This part sits under the end of a quadcopter's arm and takes the heads of the screws that hold the motor on top. The arm is a tube 10 mm wide with 1 mm walls and a flat underside.

From the motor's axis, four M3 screws stand at 6.7 mm along and 6.7 mm across, so they pass just outside the arm. A fifth M3 bolt goes through the arm on the axis, and its nut sits below. We tighten the motor's screws to about 500 N each; the rotor itself pulls only 16 N.

Towards the aircraft, a leg begins 23 mm from the axis. Outward, the arm ends at 30 mm. Weight at the arm's end lowers its natural frequency, so keep it light. 80 a year.

The screws pull beside the arm while its side walls push back, so the plate bends across the arm. Two screws on one side, 2.2 mm outside the wall's middle, make 2 x 500 x 2.2 = 2,200 N mm. Through the centre hole, a 48 mm long plate 1.5 mm thick has a section modulus of 16.7 mm³. That gives about 130 MPa if the whole length helps, and more close to the screws. So I use 7075-T6, which lets the sheet stay thin and light.

It is laser-cut flat, 48 x 22 mm with 5 mm corners. The width leaves metal outside the screw heads. The outline is shifted 3 mm outward, which keeps its inner end 2 mm clear of the leg. All five holes are 3.4 mm, so the screws find the motor's threads without forcing.

The part in CadQuery (millimetres):

```python
"""Motor plate. The motor's four screws straddle the arm and clamp it between this plate and the motor's seat; they are set with threadlocker."""

import math
import cadquery as cq

FRAME_T = 1.5
M3_HOLE = 3.4
CORNER_R = 5
MOTOR_PLATE, MOTOR_PLATE_SHIFT = (48, 22), 3
MOTOR_PCD = 19


def polar(r, angle):
    return r * math.cos(math.radians(angle)), r * math.sin(math.radians(angle))


MOTOR_SCREWS = [polar(MOTOR_PCD / 2, a) for a in (45, 135, 225, 315)]

plate = (
    cq.Workplane("XY")
    .center(MOTOR_PLATE_SHIFT, 0)
    .rect(*MOTOR_PLATE)
    .extrude(FRAME_T)
    .edges("|Z")
    .fillet(CORNER_R)
)
holes = (
    cq.Workplane("XY")
    .pushPoints([(0, 0), *MOTOR_SCREWS])
    .circle(M3_HOLE / 2)
    .extrude(FRAME_T)
)

result = plate.cut(holes)
```
